A screw shaft runs in two angular contact bearings. This nut clamps their inner rings through a spacer, and must not work loose.

Datum: the spacer's outer face, x = 0, outward positive (mm).

- Shaft: M12 × 1 thread up to a shoulder at x 8, where it steps down to 10 mm. A coupling hub may be pushed against that shoulder and must not rub on anything fixed; the nut turns with the shaft.
- Spacer: 16 outside diameter.
- A fixed ring with a 24 mm bore surrounds the nut in use and ends at x 7. With that ring off, a wall still stands around it up to x 4, and the locking must be reachable with a hand key beyond that wall. Four M4 screw heads on a 44 mm circle also stay in place, up to x 7.
- Axial load: 3,040 N at rest. The shaft turns at up to 1,800 rpm.
- Quantity: 800 a year.

Strength is easy: eight turns of M12 × 1 give about 140 mm² of thread in shear, so 3,040 N makes 22 MPa. C45 is ample. The real limits are the ring around the nut and access to its lock.

The nut is turned and tapped from 18 mm square bar, so the spanner flats come with the stock. Its corners are turned to 23, which leaves 0.5 to the 24 mm ring. It is 8 long and ends level with the shaft's shoulder, so a hub meets only parts that turn with it.

An M3 set screw locks it. The hole goes through a corner, where the wall is 5.5 thick and holds a screw 5 long below the surface; on a flat there would be only 3. It sits at x 5.2, so a 1.5 mm key passes just outside the wall at x 4, once the shaft is turned so that the hole points between two of the screw heads.

The part in CadQuery (millimetres):

```python
"""Lock nut. Clamps the pair's inner rings; a set screw through one corner locks it."""

import cadquery as cq

LEAD_IN = 0.5
JOURNAL_D = 12
LOCK_L = 8
LOCK_FLATS = 18
LOCK_D = 23
SET_X = 5.2  # the set screw in the nut; a key reaches it beyond the wall at x 4 while the ring around the nut is off

SET_WAY = (0, 1, 1)

set_hole = (
    cq.Workplane(cq.Plane(origin=(SET_X, 0, 0), xDir=(1, 0, 0), normal=SET_WAY))
    .circle(3 / 2)
    .extrude(LOCK_D / 2)
)

nut = (
    cq.Workplane("YZ")
    .circle(LOCK_D / 2)
    .extrude(LOCK_L)
    .edges("%CIRCLE")
    .chamfer(LEAD_IN)
    .intersect(cq.Workplane("YZ").rect(LOCK_FLATS, LOCK_FLATS).extrude(LOCK_L))
    .faces("<X")
    .workplane(origin=(0, 0, 0))
    .hole(JOURNAL_D)
    .cut(set_hole)
)

result = nut
```
